In a precision balance the pan's cone can sink on a spring, so that a hand leaning on the pan does no harm. This part guides the cone in the hanger below it.

Heights are from the underside of the hanger's lower arm.
- Two PTFE-lined bushes, 5 mm bore: 0 to 5 mm and 43 to 48 mm up.
- Cone: a 4 mm through bore, 14 mm long, whose lower end sits 54 mm up. It must never work loose.
- A spring lifts the cone with 5 N. An E-clip DIN 6799 size 4, 0.7 mm thick, stops it against the arm's underside.
- Travel: 4.2 mm down. The base's floor lies 8 mm below the arm.
- Worst load: 14 N on the pan, 45 mm off centre.
- It must slide freely, yet not let the pan rock noticeably.
- Vapour and stray drops can reach it. 3,000 a year.

Both fits are a matter of hundredths, so the pin is turned from 303 stainless, which cuts cleanly and does not rust, and then ground.

The sliding part measures 4.97 mm. That leaves 0.03 mm in the bushes, and over the 43 mm between their middles the pan's rim moves only a few hundredths. The upper 10 mm is a 4.02 mm stud, 0.02 mm larger than the cone's bore, for a press fit. The step between them, 56 mm from the lower end, sets the cone's height as it is pressed home.

A load of 14 N at 45 mm bends the pin with 630 N mm. The stud's root is the weakest place, at 630 / (π x 4.02³ / 32) = 99 MPa, well below this steel's yield point.

The clip's groove is 4 mm across and 0.75 mm wide. Below it the pin ends 2 mm under the arm, so fully sunk it still clears the base by 1.8 mm. Both ends are chamfered to enter bushes and cone.

The model, in CadQuery:

```python
"""Cone pin; z = 0 is its lower end, 2 mm below the underside of the hanger's lower arm."""

import cadquery as cq

CELL_Z = 22
CELL_H = 50
CONE_Z = 83
PIN_D, PIN_PLAY, PIN_STUD, STUD_D, PIN_GRIP, CLIP_D, CLIP_T = 5, 0.03, 10, 4, 0.02, 4, 0.7  # E-clip DIN 6799
ARM_Z = 2
SLEEVE_L = 5
CONE_SHAFT = CONE_Z - CELL_Z - CELL_H


def turned(*profile):
    """A body of revolution about z from (r, z) corners."""
    return cq.Workplane("XZ").polyline(profile).close().revolve(360, (0, 0), (0, 1))


PIN_L = CELL_H + CONE_SHAFT - SLEEVE_L

r, stud, top, groove = (PIN_D - PIN_PLAY) / 2, (STUD_D + PIN_GRIP) / 2, PIN_L + PIN_STUD, ARM_Z - CLIP_T

result = turned((0, 0), (r - 0.3, 0), (r, 0.3), (r, groove), (CLIP_D / 2, groove), (CLIP_D / 2, ARM_Z + 0.05), (r, ARM_Z + 0.05), (r, PIN_L), (stud, PIN_L),
                (stud, top - 0.4), (stud - 0.4, top), (0, top))
```
